A track roller turns in oil on a fixed shaft. Distances run from the roller's middle.

- Two bronze bushes, 14 to 29 mm out on each side. Their 30 mm bores close by up to 0.06 mm when pressed in, and at least 0.06 mm of running play must remain.
- Two collars, bored 27.99 mm, from 32.2 to 76.3 mm. They must sit tight and let no oil past.
- The beam's walls are 155 mm apart inside. A 1 mm shim fills each end, and an M14 bolt comes through each wall, reaching 16 mm into the end.
- Supports over the collars hold the roller 74 mm out.
- Oil is filled into the space between the bushes after the roller is built.
- Load on a kerb: 12 kN at the roller, and 8.4 kN sideways at 50 mm from the axis.
- 1,500 a year.

On a kerb each support carries 6 kN, and the side thrust adds 2.8 kN at one of them. At 53 mm from the bush's middle, 8.8 kN make 466 N m, and a 29.88 mm journal sees 178 MPa. 42CrMo4 carries this easily and takes the induction hardening that a journal in bronze needs.

The 29.88 mm leaves 0.06 mm of play in the tightest bush. The ends are 28.04 mm, 0.05 mm tight in the collars. Journal and ends are ground together, because both the oil's retention and the running play hang on hundredths.

The shaft is 153 mm long, which leaves the 2 mm for shims. Both ends are tapped M14, 22 mm deep. At one end a 6.8 mm duct runs on to the middle, where a 4 mm cross hole opens between the bushes. The duct is tapped M8 behind the bolt's thread, so a set screw can close it.

The model, in build123d:

```python
"""Roller shaft."""

from build123d import *

BEAM_W = 165
BEAM_T = 5
INSIDE = BEAM_W / 2 - BEAM_T
SHIM_T = 1
JOURNAL = 30
SHAFT_END_D = 28
JOURNAL_FIT = JOURNAL - 0.12
END_FIT = SHAFT_END_D + 0.04
COLLAR_U = 32.2
THREAD_PITCH = {5: 0.8, 6: 1, 8: 1.25, 10: 1.5, 12: 1.75, 14: 2, 20: 2.5}


def contour(start, steps, edge, way):
    """Points (r, z) of steps (diameter, up to z); a pair of diameters is a cone. Outer corners are chamfered, but not at grooves."""
    size = [way * max(d if isinstance(d, tuple) else (d,)) for d, _ in steps]
    groove = [0 < k < len(steps) - 1 and max(size[:k]) > size[k] < max(size[k + 1:]) for k in range(len(steps))]
    points, z0 = [], start
    for k, (d, z1) in enumerate(steps):
        if isinstance(d, tuple):
            points += [(d[0] / 2, z0), (d[1] / 2, z1)]
        else:
            r = d / 2
            for z, other, along in ((z0, k - 1, 1), (z1, k + 1, -1)):
                free = not 0 <= other < len(steps)
                broken = d and (free or size[k] - size[other] >= 4 * edge and not groove[other] and not isinstance(steps[other][0], tuple))
                points += [(r - way * edge, z), (r, z + along * edge)][::along] if broken and edge else [(r, z)]
        z0 = z1
    return [p for k, p in enumerate(points) if not k or p != points[k - 1]]


def turned(start, outside, bore=0, edge=0.5):
    """A turned section: its outer and its inner contour. bore is one diameter or steps."""
    steps = bore if isinstance(bore, list) else [(bore, outside[-1][1])]
    return contour(start, outside, edge, 1), contour(start, steps, edge, -1)


def half_section(section):
    outer, inner = section
    return Plane.XZ * Face(Wire.make_polygon(outer + inner[::-1]))


def tapped(d, depth, pitch=None):
    """A blind tapped hole at each location, with its tap drill three pitches deeper."""
    pitch = pitch or THREAD_PITCH[d]
    Cylinder(d / 2, depth, align=(Align.CENTER, Align.CENTER, Align.MAX), mode=Mode.SUBTRACT)
    drilled(round(d - pitch + 0.01, 1), depth + 3 * pitch)


def drilled(d, depth):
    Cylinder(d / 2, depth, align=(Align.CENTER, Align.CENTER, Align.MAX), mode=Mode.SUBTRACT)


def on_face(z, points, way=1):
    """Locations on a face at z that looks along way."""
    return Locations(*[Pos(x, y, z) * Rot(0 if way > 0 else 180, 0, 0) for x, y in points])


def axle(half):
    return turned(-half, [(END_FIT, -COLLAR_U), (JOURNAL_FIT, COLLAR_U), (END_FIT, half)], edge=0.4)


def oil_duct(end):
    """From a plug in the shaft's end to the chamber between the bushes."""
    with on_face(end, [(0, 0)]):
        tapped(8, PLUG_AT + 10)
        drilled(DUCT_D, end + 3)
    with Locations(Pos(JOURNAL / 2, 0, 0) * Rot(0, 90, 0)):
        drilled(4, JOURNAL / 2)


ROLLER_HALF = INSIDE - SHIM_T
ROLLER_SHAFT = axle(ROLLER_HALF)
AXLE_THREAD, PLUG_AT, DUCT_D = 22, 28, 6.8

with BuildPart() as shaft:
    revolve(half_section(ROLLER_SHAFT), Axis.Z)
    for way in (1, -1):
        with on_face(way * ROLLER_HALF, [(0, 0)], way):
            tapped(14, AXLE_THREAD)
    oil_duct(ROLLER_HALF)

result = shaft.part
```
